- Part of a pool vacuum's slide switch: behind the outer wall it carries a magnet past a sensor, and it must click at off and at on.
- Datum: the middle of the wall's slot, on the outer face; x runs up along the slot, depth inward.
- Wall: 3 mm thick, but 1.8 mm at the slot and the click hole, where the slider's track is sunk 1.2 mm into the outer face. Slot 19 mm along x, 6.4 mm wide. A 2.4 mm hole at x −21.3 is there for the off click; the slot's lower end, x −9.5, can serve for on.
- Thumb slider outside: its axis moves from x −6.5 (off) to +6.5 (on). It has a 6.2 mm square pocket whose floor is 2.6 mm outside the wall's face, and a 2.2 x 6.5 mm screw on its axis.
- Magnet: disc 10 x 3 mm, centred 2.5 mm above the slider's axis, front face 4.4 mm deep.
- Room: 9.5 mm deep at off.
- Wet with pool water. 50,000 a year.

One piece has to slide, spring and hold the magnet, and acetal does all three in water. It is injection moulded round the magnet, whose boss closes over the disc's edge with a 1 mm lip.

A 6 mm square post passes the slot into the slider's pocket and takes the screw. Its sides meet the slot's ends after 13 mm, so it also stops the travel.

The click comes from a tongue 6 mm wide and 1 mm thick, free for 10.4 mm up to its nub. The plate runs 0.4 mm behind the wall and the nub stands 1.1 mm high, so it enters the hole by 0.7 mm. Between clicks the tongue bends by that much: 1.5 × 1 × 0.7 / 10.4² = 1.0% strain, which acetal bears repeatedly. The nub sits 14.8 mm below the post, where it meets the hole at off and the slot's end at on. It is tilted by 4.25°, so that its top lies nearly flat on the wall while the tongue is bent. The boss ends 8.4 mm deep.

The part in build123d (millimetres):

```python
"""Magnet carrier. Runs behind the shell's wall; its square post passes the slot into the slider.

x = 0 is the slider's axis, which stands at the brief's x -6.5 at off and +6.5 at on; z = 0 is the wall's outer face, and z points outward, so that depths are negative.
"""

import math
from build123d import *

DRAFT = 1
LEAST_DRAFT = 0.6
PILOT = 2.35
SMALL_PILOT = 1.75
WALL = 3
SWITCH_TRAVEL = 13
SLIDER_POST = 6
TONGUE, TONGUE_ROOT, TONGUE_BEND, CLICK = (6, 1), 4.4, 4.25, (2.4, 0.8)  # width and thickness; diameter and depth of its nub


def lean_in(height, draft=DRAFT):
    return abs(height) * math.tan(math.radians(draft))


def turned(points, on=Plane.XY):
    """A profile of (radius, height) revolved about a plane's normal."""
    with BuildPart() as part:
        with BuildSketch(Plane(on.origin, on.x_dir, -on.y_dir)):
            Polygon(*points, align=None)
        revolve(axis=Axis(on.origin, on.z_dir))
    return part.part


def pin(d, start, end, draft=DRAFT, on=Plane.XY):
    """A boss or core pin that is d across at its start and narrows toward its end."""
    return turned([(0, start), (d / 2, start), (d / 2 - lean_in(end - start, draft), end), (0, end)], on)


def pilot(start, end, d=PILOT, on=Plane.XY):
    """A cored hole for a thread-forming screw, d across at half its depth."""
    return pin(d + lean_in(end - start, LEAST_DRAFT), start, end, LEAST_DRAFT, on)


def bar(length, width, start, end, r=0, draft=DRAFT, on=Plane.XY):
    """A rib, pad or pocket that narrows from its start toward its end."""
    with BuildPart() as part:
        with BuildSketch(Plane(on.origin + on.z_dir * start, on.x_dir, on.z_dir * (end - start))):
            if not r:
                Rectangle(length, width)
            elif 2 * r < width:
                RectangleRounded(length, width, r)
            else:
                SlotOverall(length, width)
        extrude(amount=abs(end - start), taper=draft)
    return part.part


CLICK_AT = CLICK[0] / 2 - SLIDER_POST / 2 - SWITCH_TRAVEL
SLIDER_SEAT, CARRIER_Z = 4.2, -WALL - 0.4
MAGNET, MAGNET_RISE, MAGNET_LIP, CARRIER_THICK = (10, 3), 2.5, 1, 1.6
MAGNET_SEAT = CARRIER_Z - 1
MAGNET_PLACE = Pos(MAGNET_RISE, 0, MAGNET_SEAT - MAGNET[1])


def carrier_frame():
    (width, thick), (nub, depth) = TONGUE, CLICK
    with BuildPart() as carrier:
        with BuildSketch(Plane.XY.offset(CARRIER_Z)):
            SlotOverall(22, 14)
            with Locations((-TONGUE_ROOT, 0)):
                Rectangle(10, 14, align=(Align.MAX, Align.CENTER), mode=Mode.SUBTRACT)
        extrude(amount=-CARRIER_THICK)
        # The sprung tongue's nub keeps the switch on or off; its top lies flat on the wall while the tongue is bent
        with BuildSketch(Plane((CLICK_AT / 2, 0, CARRIER_Z))):
            SlotCenterToCenter(-CLICK_AT - 2, width)
        extrude(amount=-thick)
        rise = depth - WALL - 0.1 - CARRIER_Z
        with Locations(Pos(CLICK_AT, 0, CARRIER_Z) * Rot(0, TONGUE_BEND, 0)):
            add(turned([(0, -0.2), (nub / 2 + 0.5, -0.2), (0.5, rise), (0, rise)]))
        add(bar(SLIDER_POST, SLIDER_POST, CARRIER_Z, SLIDER_SEAT - 1.6, draft=LEAST_DRAFT))
        # A boss with a lip is moulded round the magnet
        with Locations((MAGNET_RISE, 0)):
            add(pin(MAGNET[0] + 2.8, CARRIER_Z - CARRIER_THICK, MAGNET_SEAT - MAGNET[1] - MAGNET_LIP))
            add(pin(MAGNET[0] - 2, MAGNET_SEAT - 1, MAGNET_SEAT - MAGNET[1] - MAGNET_LIP, -DRAFT), mode=Mode.SUBTRACT)
        add(pilot(SLIDER_SEAT - 1.6, CARRIER_Z + 0.2, SMALL_PILOT), mode=Mode.SUBTRACT)
    return carrier.part


def make_magnet():
    return pin(MAGNET[0], 0, MAGNET[1], 0)


with BuildPart() as carrier:
    add(carrier_frame())
    add(MAGNET_PLACE * make_magnet(), mode=Mode.SUBTRACT)

result = carrier.part
```
